The robot's main camera head stands on the upper arm and has to come off quickly for transport. Design the post between them.

Datum: the arm's top face, on the head's pan axis. The face has four M5 threads on a 46 mm circle, at 45° to the arm. The head ends below in a plug 19.95 mm across and 20 mm long, under a 26 mm collar. The collar must rest 31.6 mm above the face. Halfway down, the plug has an M5 thread right across it, pointing forward.

An 8 mm cable is wound loosely round the post. Its coils start 9 mm above the face and need everything inside a 41 mm radius kept smooth and slim.

The head weighs 3 kg. Knocks and driving over steps can bend the post with about 22 N·m. Rain gets everywhere. Eight a year.

Quick removal means one screw, so the post is a socket. A 20 mm bore, 23 mm deep, takes the head's plug and leaves 3 mm below it, so the collar always lands on the rim. A single M5 screw goes through the wall into the plug, 10 mm below the rim. It has a 10 mm spot face, 1.5 mm deep, for a flat seat on the round column.

In a blind socket, rain that seeps past the collar would stay under the plug, and could freeze or corrode it fast. So a 3 mm hole drains it through the wall at the socket's floor, 10 mm above the face and pointing back. The 3 mm below the plug keeps this hole wholly open; with only 1 mm there, the plug would cover about two thirds of it. The drain can't empty the 0.025 mm gap round the plug, so the plug also goes in with waterproof grease.

The column is 32 mm across. Round the socket the wall is 6 mm, and 22 N·m gives 22,000 / 2,730 = 8 MPa. The edge of the screw's hole sees about three times that, 25 MPa, a tenth of what 6061-T6 yields at. The drain lies just above the foot's sharp corner, which may treble that again to 75 MPa, still under a third. It stays well inside the cable's coils.

The foot is 58 mm across and 8 mm thick, with four 5.5 mm holes on the 46 mm circle. M5 cap heads clear the column by nearly 3 mm, so a straight key reaches them.

Everything but the holes is round, so it is turned from 6061 bar and then drilled.

The model, in FreeCAD:

```python
"""Camera post."""

import math
import FreeCAD as App
import Part
from FreeCAD import Vector


def polar(radius, angle):
    return radius * math.cos(math.radians(angle)), radius * math.sin(math.radians(angle))


def circle_of(count, diameter, z, start=0, x=0, y=0):
    """Points of a bolt circle about z."""
    return [Vector(x + u, y + v, z) for u, v in (polar(diameter / 2, start + k * 360 / count) for k in range(count))]


LEAD_IN = 0.5
CLEAR = {3: 3.4, 4: 4.5, 5: 5.5, 6: 6.6, 8: 9, 10: 11}
CAP_HEAD = {3: 5.5, 4: 7, 5: 8.5, 6: 10, 8: 13, 10: 16}  # ISO 4762
PITCH = 15.875
SHOULDER = (-160, 566)
ARM_ANGLE = 17
ARM_PITCHES = 38
ARM_LENGTH = ARM_PITCHES * PITCH
ELBOW = (SHOULDER[0] - polar(ARM_LENGTH, ARM_ANGLE)[0], SHOULDER[1] + polar(ARM_LENGTH, ARM_ANGLE)[1])
ELBOW_AT = (123, -71)
OUTER_TUBE = (80, 4, 6)
LID_THICK = 10
POST_PCD = 46
TILT_Z = 965
HEAD_BOTTOM = -66
HUB_COLLAR = 4
POST_SOCKET = 20


def drill(side, points, d, depth):
    """Cylinders that go in from the points, against the outward direction of that side."""
    return [Part.makeCylinder(d / 2, depth, p, -side) for p in points]


def clear(side, points, m, depth):
    return drill(side, points, CLEAR[m], depth)


def counterbore(side, points, m, depth, head):
    wide = math.ceil(CAP_HEAD[m] + 1)
    return drill(side, points, wide, head) + clear(side, points, m, depth)


HALF_TUBE = OUTER_TUBE[0] / 2
POST_HEIGHT = TILT_Z + HEAD_BOTTOM - (ELBOW[1] - ELBOW_AT[1] + HALF_TUBE + LID_THICK)
POST_TOP = POST_HEIGHT - HUB_COLLAR
POST_SCREW_Z = POST_TOP - POST_SOCKET / 2


def make_camera_post():
    # the head plugs in, and one screw holds it
    floor = POST_TOP - POST_SOCKET - 3
    profile = [
        (0, 0),
        (29 - LEAD_IN, 0),
        (29, LEAD_IN),
        (29, 8 - LEAD_IN),
        (29 - LEAD_IN, 8),
        (16, 8),
        (16, POST_TOP - LEAD_IN),
        (16 - LEAD_IN, POST_TOP),
        (10 + LEAD_IN, POST_TOP),  # a bore with a lead-in
        (10, POST_TOP - LEAD_IN),
        (10, floor),
        (0, floor),
        (0, 0),
    ]
    half_section = Part.Face(Part.makePolygon([Vector(r, 0, z) for r, z in profile]))
    post = half_section.revolve(Vector(0, 0, 0), Vector(0, 0, 1), 360)

    tools = clear(Vector(0, 0, 1), circle_of(4, POST_PCD, 8, 45), 5, 8)
    tools += counterbore(Vector(1, 0, 0), [Vector(16, 0, POST_SCREW_Z)], 5, 8, 1.5)
    # drains the socket: just below the plug, and 0.1 into the floor
    tools += drill(Vector(-1, 0, 0), [Vector(-16, 0, POST_TOP - POST_SOCKET - 1.6)], 3, 8)
    for tool in tools:
        post = post.cut(tool)
    return post


result = make_camera_post()
Part.show(result)
```
